The strip table of a winding machine rises on two upright profile rails. Above each rail a part is needed that ends the table's travel and carries a cross bar, which steadies the top of the lead screw.

Datum: the machine's front plate, the rail's centre line and the rail's upper end.
- Behind the rail lies a steel pad, 9 mm thick and 48 mm wide. It runs on for 52 mm above the rail's end.
- The end of the rail's carriage is 43 mm wide and fills the depth from 13.6 to 38 mm. It must stop level with the rail's end.
- The table's steel slide is screwed to the carriage's front. It fills the depth from 39 to 70 mm, and its top is level with the carriage's end.
- The cross bar's underside is 52 mm above the rail's end. The bar covers the depth from 9 to 39 mm.
- Load: if the motor drives on, its 8.5 N m on a 4 mm lead at 35% efficiency push up with 4.7 kN. One side may take it all.
- Yearly: 60, two for each machine.

Each stop is a block between rail and cross bar, milled from C45 and painted. It is 52 mm high, so its underside meets the table's slide exactly at the rail's end and its top carries the bar. It is as wide as the pad, 48 mm.

The steel slide takes the load, because the carriage's end is a plastic cap that returns the balls, and 4.7 kN can break it. A block with its front face 38.5 mm from the plate would miss the slide by 0.5 mm and meet only the cap. So the front face lies 49 mm from the plate and reaches 10 mm over the slide, which presses on it with 4700 / (10 x 48) = 9.8 N/mm². From the pad out to 39 mm the underside is milled 1 mm higher, so that the cap stays clear.

Two M8 screws go through block and pad into the front plate. Should they have to carry the 4.7 kN without any friction, they would see 4700 / (2 x 36.6 mm²) = 64 N/mm² in shear. The slide pushes 44 mm from the plate and tips the block about its top edge, 38 mm above the screws. That pulls on them with 4700 x 44 / 38 = 5.4 kN, or 74 N/mm²; even screws of class 8.8 yield only at 640 N/mm². Their heads sit 30 mm from the plate, in counterbores 19 mm deep, so nothing stands out of the front face.

Four M6 threads in the top hold the bar, on a pattern of 17 x 35 mm that keeps it from tilting. They end well above the M8 screws: the drilled holes stop 19 mm down, and the counterbores begin at 31 mm.

The model, in FreeCAD:

```python
"""Rail stop. x = 0 is the front plate's face and y = 0 the rail's centre line; the rail's upper end lies at z = 378."""

import FreeCAD as App
import Part
from FreeCAD import Vector

PITCH = {3: 0.5, 4: 0.7, 5: 0.8, 6: 1, 8: 1.25, 10: 1.5, 12: 1.75, 16: 2, 20: 2.5}
CLEARANCE = {3: 3.4, 4: 4.5, 5: 5.5, 6: 6.6, 8: 9, 10: 11, 12: 13.5, 16: 17.5, 20: 22}
COUNTERBORE = {3: 6.5, 4: 8, 5: 9.5, 6: 11, 8: 14, 10: 17.5, 12: 20, 16: 26}


class Screws:
    """A set of like screws. way: where the shanks point; seat: the level of the heads' bearing face on that axis;
    spots: their places on the other two axes; grip: from the seat to the tapped piece; sunk: depth of the counterbore."""

    def __init__(self, d, length, way, seat, spots, grip, sunk=0):
        self.d = d
        self.length = length
        self.way = way
        self.seat = seat
        self.spots = spots
        self.grip = grip
        self.sunk = sunk


def span(size, middle=0):
    return (middle - size / 2, middle + size / 2)


def extent(pair):
    return pair[1] - pair[0]


def grid(us, vs):
    return [(u, v) for u in us for v in vs]


LIFT_RANGE = (-35, 48)
LIFT_SCREW_X = 24
LIFT_PAD_T, LIFT_PAD_W = 9, 48
SLIDE_X = (LIFT_PAD_T + 30, 70)
SLIDE_Z = (140, 330)
RAIL_Z = (SLIDE_Z[0] + LIFT_RANGE[0], SLIDE_Z[1] + LIFT_RANGE[1])
TOP_BAR_Z = (430, 450)
STOP_LAP, CAP_ROOM = 10, 1  # the stop reaches so far over the steel slide, and stays so far off the carriage's plastic end cap
END_STOP_SCREWS = Screws(8, 55, "-X", SLIDE_X[0] - 9, grid(span(24), [RAIL_Z[1] + 14]), SLIDE_X[0] - 9, sunk=9 + STOP_LAP)
TOP_BAR_SCREWS = Screws(6, 35, "-Z", TOP_BAR_Z[1], grid(span(17, LIFT_SCREW_X), span(35)), extent(TOP_BAR_Z))


def point(axis, level, spot=(0, 0)):
    """The point at level on an axis; spot is (y, z) for X, (x, z) for Y and (x, y) for Z."""
    u, v = spot
    return {"X": Vector(level, u, v), "Y": Vector(u, level, v), "Z": Vector(u, v, level)}[axis]


def block(xs, ys, zs):
    return Part.makeBox(extent(xs), extent(ys), extent(zs), Vector(xs[0], ys[0], zs[0]))


def bores(axis, d, levels, spots):
    along = point(axis, 1)
    return [Part.makeCylinder(d / 2, abs(extent(levels)), point(axis, min(levels), s), along) for s in spots]


def depths(s, start, end):
    sign = 1 if s.way[0] == "+" else -1
    return (s.seat + sign * start, s.seat + sign * end)


def clear(s):
    """Clearance holes for a set of screws, with their counterbores."""
    holes = bores(s.way[1], CLEARANCE[s.d], depths(s, 0, s.grip), s.spots)
    if s.sunk:
        holes += bores(s.way[1], COUNTERBORE[s.d], depths(s, -s.sunk, 0), s.spots)
    return holes


def tap(s):
    """Tapped holes for a set of screws: blind with the tap drill's run-out."""
    pitch = PITCH[s.d]
    end = s.length + 2 * pitch
    holes = bores(s.way[1], s.d, depths(s, s.grip, end), s.spots)
    holes += bores(s.way[1], round(s.d - pitch + 0.01, 1), depths(s, end, end + 2 * pitch), s.spots)
    return holes


p = block((LIFT_PAD_T, SLIDE_X[0] + STOP_LAP), span(LIFT_PAD_W), (RAIL_Z[1], TOP_BAR_Z[0]))
p = p.cut(block((LIFT_PAD_T, SLIDE_X[0]), span(LIFT_PAD_W), (RAIL_Z[1], RAIL_Z[1] + CAP_ROOM)))
for hole in clear(END_STOP_SCREWS) + tap(TOP_BAR_SCREWS):
    p = p.cut(hole)

result = p.removeSplitter()
Part.show(result)
```
